Design the cushion for a travel stop on an air-sprung machine base. It sits in a steel plate on the stand and keeps steel from striking steel.

All heights are from the plate's top. The plate is 23 mm thick and has a 62 mm hole, with a spot face 80 mm across on its underside, 21 mm below the top. A 40 mm steel sleeve hangs from the floating stone through the middle of the hole. The stone may sway 6 mm before the sleeve is caught. A flat steel collar, 76 mm across, sits on the sleeve's lower end with its upper face 41 mm down; it must be caught after rising 12 mm.

An overfilled spring pulls the collar up with 6.9 kN. Sideways, allow 0.8 kN. For transport the collar is clamped up and may squeeze the cushion by 1 mm for weeks. Clean room, 20 °C; 300 a year.

One flanged bush can cushion both directions: its bore catches the sleeve and its rim catches the collar. I make it of polyurethane, 90 Shore A, turned from cast tube and parted off. A mould would not pay for 300 a year.

- **Bore:** 40 + 2 x 6 = 52 mm. With an outside of 61.8 mm, that leaves a 4.9 mm wall and 0.1 mm all round for the adhesive.
- **Length in the hole:** 21 mm, flush with the plate's top, so the sleeve finds no bare steel edge.
- **Rim:** the collar must stop 41 - 12 = 29 mm down, which is 8 mm below the spot face. The rim is therefore 8 mm thick. Seating it on the spot face keeps that height true.

The rim is 76 mm across, as wide as the collar. Inside 62 mm it has only the bush's own wall above it, so I count on the ring from 62 to 76 mm, which has steel behind it: its 1,517 mm² take 6.9 kN at 4.5 MPa. At a modulus of about 20 MPa, that squeezes the rim by less than 2 of its 8 mm, so the collar stays clear of the plate. The transport clamp squeezes it by 1 mm in 8, or 12.5% at most.

The model, in CadQuery:

```python
"""Stop liner. Cushions the sleeve in the plate's hole, and the collar under the plate.

Origin on the spot face, 21 mm below the plate's top; z points up.
"""

import cadquery as cq

STOP_PASS_D = 62
SLEEVE_D = 40
COLLAR_D = 76
SWAY, LINER_RIM = 6, 8  # the machine's moving bridge, at 0.2 g, sways the stone by 4
LINER_SEAT = 21
LINER_BORE = SLEEVE_D + 2 * SWAY
BOND_GAP = 0.1

liner = (
    cq.Workplane("XY")
    .circle(STOP_PASS_D / 2 - BOND_GAP)
    .circle(LINER_BORE / 2)
    .extrude(LINER_SEAT)
    .union(
        cq.Workplane("XY")
        .circle(COLLAR_D / 2)
        .circle(LINER_BORE / 2)
        .extrude(-LINER_RIM)
    )
)

result = liner
```
